- Job: close the top of a laboratory chiller and keep spilled coolant off the mains boards and pump motor below. Service staff take it off to reach the tank.
- Datum: bench level, middle of the cabinet's front face; y rearward, mm.
- It rests at height 618.8 on flanges of the front and rear panels, each 12 deep. Their outer faces are at y 0 and 390.
- The same two panels have side flanges that fill the corners for 24 from each outer face, up to height 616.4.
- Side panels: inner faces at x ±111.8. Their M4 screws enter at y 53 and 341, height 610, and hold the top. Their vents end at height 594.4.
- The pump motor ends at height 604.
- Nothing hangs from it; it bears its own weight and wiping.
- Water, glycol and mild soap reach it.
- 1,500 a year.

Spills are the main concern, so the upper face is one unbroken sheet with no holes or vents. It laps over the flanges of the front and rear panels, from y 1.2 to 390, and there liquid runs off outside the cabinet. At the sides, some can still creep down between flange and side panel.

The corners need cover too. If the bends were only as long as the deep flanges, the sheet would end at x ±109.4 beyond them and leave a slot 2.4 mm wide and about 24 mm long at each corner; the panels' corner flanges fill only half that width, and the rest would open into the cabinet with its mains parts. So both bends run on from y 1.2 to 390, with a lip at the corners that ends 3 mm below the upper face, 0.6 mm above the corner flanges. What creeps down between lip and side panel can still get in through that gap. So short a lip can't be bent by itself, and a slit cut beforehand, 2 mm from the bend line, would fold in its place. So the flange is bent 20 deep from end to end, and its corners are cut back to the lip after bending, before the coat.

The part is 1.2 mm DC01, laser-cut, bent twice, cut back at the four corners and powder-coated against water and soap. The two side flanges go 20 mm down, inside the side panels. That puts the screw holes 10 mm from the flange's lower edge, and the edge itself 5.6 mm above the vents. At that depth the flanges run from y 25 to 365 and so miss the corner flanges by 1 mm.

Four 5.4 mm holes take clinch nuts. The side panels' own upper screws then hold the top, and no screw pierces the face that gets wet. Removing the side panels frees it. The flat underside stays 14.8 mm above the pump motor.

The part in build123d (millimetres):

```python
"""Top. It laps the top flanges of front and rear panel, so that spills run off outside.

z = 0 is the sheet's underside, 618.8 above the bench; x and y are the cabinet's."""

from build123d import *

HALF = 113
DEPTH = 390
HEIGHT = 620
T = 1.2
OUT = HALF - T
SIDE_FLANGE = 24
RIM = 20
LIP = 3  # below the upper face, 0.6 above the panels' corner flanges
CLINCH4 = 5.4
SCREW_Y = (53, 341)
TOP_SCREW_Z = 610
Z = Vector(0, 0, 1)
CUT, STANDING = Mode.SUBTRACT, (Align.CENTER, Align.CENTER, Align.MIN)


def block(size, z0, z1, places=((0, 0),), mode=Mode.ADD, r=0):
    with BuildPart() as one:
        with BuildSketch(Plane.XY.offset(z0)):
            RectangleRounded(*size, r) if r else Rectangle(*size)
        extrude(amount=z1 - z0)
    with Locations(*places):
        add(one.part, mode=mode)


def cross_holes(d, places, x0=-HALF, x1=HALF):
    """Holes along x, at (y, z)."""
    with Locations(Plane.YZ.offset(x0)), Locations(*places):
        Cylinder(d / 2, x1 - x0, align=STANDING, mode=CUT)


def flange(start, end, t, height):
    """Bends a flange up (down if negative) from a sheet that lies left of the edge; inside radius t."""
    edge = Vector(end) - Vector(start)
    out = edge.cross(Z)
    with BuildSketch(Plane(Vector(start) + Z * t / 2, out, out.cross(Z * height))) as section:
        with Locations((0, 1.5 * t)):
            Circle(2 * t)
            Circle(t, mode=CUT)
            Rectangle(2 * t, 2 * t, align=(Align.MIN, Align.MAX), mode=Mode.INTERSECT)
        with Locations((t, 1.5 * t)):
            Rectangle(t, abs(height) - 2 * t, align=Align.MIN)
    extrude(section.sketch, edge.length, edge.normalized())


def tray(half, y0, y1, t, sides, near=0, far=0, inset=0):
    """A sheet by its outside sizes, with flanges of the given heights and open corners."""
    x, y0, y1 = half - 2 * t, y0 + 2 * t * bool(near), y1 - 2 * t * bool(far)
    block((2 * x, y1 - y0), 0, t, [(0, (y0 + y1) / 2)])
    a, b = (inset, DEPTH - inset) if inset else (y0, y1)
    for start, end, height in ((x, a), (x, b), sides), ((-x, b), (-x, a), sides), ((-x, y0), (x, y0), near), ((x, y1), (-x, y1), far):
        if height:
            flange(start, end, t, height)


with BuildPart() as part:
    tray(OUT, T, DEPTH, T, -RIM)
    block((2 * HALF, 2 * (SIDE_FLANGE + 1)), -RIM, T - LIP, [(0, 0), (0, DEPTH)], CUT)  # corners, cut back to the lip after bending
    cross_holes(CLINCH4, [(y, TOP_SCREW_Z - HEIGHT + T) for y in SCREW_Y])

result = part.part
```
